An inductive sensor looks into a plastic hose from one side. This piece throws its coil's field toward the hose and keeps it off the circuit board behind.

What it must meet:
- Frequency about 600 kHz.
- Steel parts pass at 30 m/s and should stay in front of it for at least 0.5 ms. The farthest hose centre is 13.8 mm from its open face.
- Coil former: 14 mm outside, 2.7 mm high, 6.2 mm bore. It may not stand out of the open face.
- Two coil ends of 0.2 mm wire leave sideways, along the hose, to board holes 10 mm from the axis.
- The board is glued flat on the back.
- Housing walls are 17.4 mm apart across the hose. Along the hose there is 20 mm.
- Keep the height under 4 mm.

The field must leave on one side only, which calls for a half pot: a post, a rim and a closed back. MnZn ferrite conducts the flux at 600 kHz with little eddy loss. It is pressed along its axis and fired, so nothing is undercut.

Time in the field asks for 30 m/s × 0.5 ms = 15 mm. Reach favours a larger core, so it is 17 mm across. Two flats bring it to 16.2 mm between the walls, with 0.6 mm clear on each side.

The 6 mm post fits the former's bore, and the 14.4 mm recess clears its rim by 0.2 mm all round. The recess is 2.7 mm deep, so the former ends flush. A 0.8 mm back makes the height 3.5 mm.

A 3 mm slot crosses both sides of the rim along the hose. The coil's ends leave through it, and the core fits either way round. The back's round edge has a 0.2 mm chamfer.

The model, in build123d:

```python
"""Core."""

from functools import cache
from build123d import *

CORE_D, CORE_W, CORE_H, CORE_BACK = 17, 16.2, 3.5, 0.8  # two flats clear the side walls
CORE_BORE, CORE_POST, CORE_SLOT, CORE_C = 14.4, 6, 3, 0.2
ON_FLOOR = (Align.CENTER, Align.CENTER, Align.MIN)


@cache
def make_core():
    with BuildPart() as core:
        Cylinder(CORE_D / 2, CORE_H, align=ON_FLOOR)
        chamfer(core.edges().group_by(Axis.Z)[-1], CORE_C)
        Box(CORE_D, CORE_W, CORE_H, align=ON_FLOOR, mode=Mode.INTERSECT)
        with BuildSketch():
            Circle(CORE_BORE / 2)
            Rectangle(2 * CORE_D, CORE_SLOT)
            Circle(CORE_POST / 2, mode=Mode.SUBTRACT)
        extrude(amount=CORE_H - CORE_BACK, mode=Mode.SUBTRACT)
    return core.part


result = make_core()
```
